- Closes the hot end of a gas vessel and carries its heater well. Heights are from the tube's end, outwards.
- Tube: 45 × 1, its end bored to 43.2.
- Well: 14 mm across inside the vessel, with a shoulder at -2. From there a 12 mm neck runs out to +7, where its wall is 1 mm thick. Gas pressure pushes the shoulder outwards.
- A spring, 20 mm outside, pushes on the inner face round the well with up to 58 N.
- 10 bar; no yielding at 20 bar at 400 C.
- A plate with a 45.3 mm hole is later slid over this end.
- Insulation begins at +9.
- Permanent, gas-tight joints. 500 a year.

Turned from 316L bar and electropolished, the cap is welded to both tube and well.

Its middle is 6 mm thick: a 4 mm plate, and a 2 mm spigot, 43.1 mm across, that centres it in the tube. At 20 bar, taken as hinged at the rim and with the hole doubling the stress, it sees 64 MPa. The push on the well adds about 20, which leaves it under 316L's yield of about 110 MPa at 400 C.

The 12.1 mm bore lets the well's neck through but not its shoulder, so the shoulder bears on the cap and the weld has mainly to seal.

Round the bore a lip, 14 mm across, rises 3 mm to the neck's end. Its wall is 0.95 mm, close to the neck's 1 mm, so the two edges melt evenly.

A 1 mm chamfer on the outer rim leads the vessel into the 45.3 mm hole.

The model, in CadQuery:

```python
"""Hot cap. Its lip and the well's mouth are equally thin, for an edge weld; the chamfer leads it into the plate's 45.3 hole.

Heights here are from the cap's outer face, which lies 4 outside the tube's end.
"""

import cadquery as cq

SPIGOT_L = 2
OUTER_D = 45
OUTER_WALL = 1
SEAT_CUT = 0.2
OUTER_SPIGOT = OUTER_D - 2 * OUTER_WALL + SEAT_CUT - 0.1
CAP_T, CAP_LEAD, LIP_D, LIP_H = 4, 1, 14, 3
WELL_NECK = 12
CAP_UNDER = -CAP_T - SPIGOT_L
CAP_BORE = WELL_NECK + 0.1


def turned(*profile):
    """A round piece from its half section: (diameter, height) corners."""
    return (
        cq.Workplane("XZ")
        .polyline([(d / 2, z) for d, z in profile])
        .close()
        .revolve(360, (0, 0, 0), (0, 1, 0))
    )


result = turned(
    (CAP_BORE, CAP_UNDER),
    (OUTER_SPIGOT, CAP_UNDER),
    (OUTER_SPIGOT, -CAP_T),
    (OUTER_D, -CAP_T),
    (OUTER_D, -CAP_LEAD),
    (OUTER_D - 2 * CAP_LEAD, 0),
    (LIP_D, 0),
    (LIP_D, LIP_H),
    (CAP_BORE, LIP_H),
)
```
